Front wall of a flour bin that tips forward to be filled, so people pour and reach over its top edge. 300 a year.

Datum: middle of the bin's width, wall's outer face, lower edge; y rearward, z up.
- Side walls: inner faces x = ±124.5, from y = 0 back, z = 0 to 314.
- The hopper's lip is soldered to its inner face, up to z = 12.
- A lid rests on its top edge, in a plane that passes through z = 300 there.
- The bin's wooden front is 20.5 mm ahead.
- Flour 300 mm deep presses on it with about 30 N in all.
- Seams must hold flour, and be washable and safe for food.

Two needs shape this wall: tight seams to the sides, and a top edge that can't cut.

For the seams I fold a lap 12 mm deep along each side. It lies flat on the side wall's inner face and is soldered over its whole length with lead-free solder, so flour pressing on this wall loads the solder in shear. Flour pressing on a side wall does pull at the seam, but only with about 15 N over 295 mm, or 0.05 N/mm, which is little for solder. The laps stop at z = 295, clear of the rolled top. If the sheet and its bead ended in line with the start of the laps' bends, 1 mm short of each side wall, flour would leak through a slot 5 mm high at each top corner. So above the laps they run out to 0.2 mm from the side walls, and a slit 0.2 mm wide parts them from the laps, which can then be folded. The laps' solder is run on up to z = 300 and closes both gaps.

The top edge is rolled forward into a bead 3 mm across, where there are 20 mm of free space. The flat sheet ends at z = 298.5, so the bead's crown comes to 300 and the lid lies on it. The bead also keeps the free edge straight under the flour's push.

The sheet is 0.5 mm mild steel, cut flat, folded, rolled and tinned; the laps' inside bend radii equal the thickness.

The part in OpenSCAD (millimetres):

```openscad
// Bin front. Its lower edge is at z = 165 here, not at 0; x and y are as in the brief.

$fn = 96;

TIN = 0.5;
ROLL_R = 1;
BIN_W = 250;
BIN_LOW = 165;
BIN_HIGH = 465;
LAP = 12;
BIN_IN = BIN_W / 2 - TIN;
GAP = 0.2; // above the laps and beside the side walls; solder closes it

top = BIN_HIGH - ROLL_R - TIN;
lap_top = BIN_HIGH - 5;
bend = 2 * TIN;
wide = 2 * (BIN_IN - bend);
top_wide = 2 * (BIN_IN - GAP);

// Points of an arc about c, from angle a to angle b
function arc(c, r, a, b) =
    let (n = ceil($fn * abs(b - a) / 360))
    [for (i = [0:n]) let (t = a + (b - a) * i / n) c + r * [cos(t), sin(t)]];

module front() {
    translate([-wide / 2, 0, BIN_LOW])
        cube([wide, TIN, top - BIN_LOW]);
}

// The sheet with its two laps, with bends of inside radius TIN
module laps() {
    left = [-BIN_IN + bend, bend];
    right = [BIN_IN - bend, bend];
    translate([0, 0, BIN_LOW])
        linear_extrude(lap_top - BIN_LOW)
            polygon(concat(
                [[-BIN_IN, LAP]],
                arc(left, bend, 180, 270),
                arc(right, bend, 270, 360),
                [[BIN_IN, LAP], [BIN_IN - TIN, LAP]],
                arc(right, TIN, 360, 270),
                arc(left, TIN, 270, 180),
                [[-BIN_IN + TIN, LAP]]
            ));
}

module corners_and_roll() {
    axis = [-ROLL_R, top];
    rotate([90, 0, 90])
        linear_extrude(top_wide, center = true)
            polygon(concat(
                // Above the laps, parted from them by a slit, the sheet runs out to the side walls
                [[0, lap_top + GAP], [TIN, lap_top + GAP]],
                // A safe edge: the sheet is rolled toward the front at the top
                arc(axis, ROLL_R + TIN, 0, 270),
                arc(axis, ROLL_R, 270, 0)
            ));
}

union() {
    front();
    laps();
    corners_and_roll();
}
```
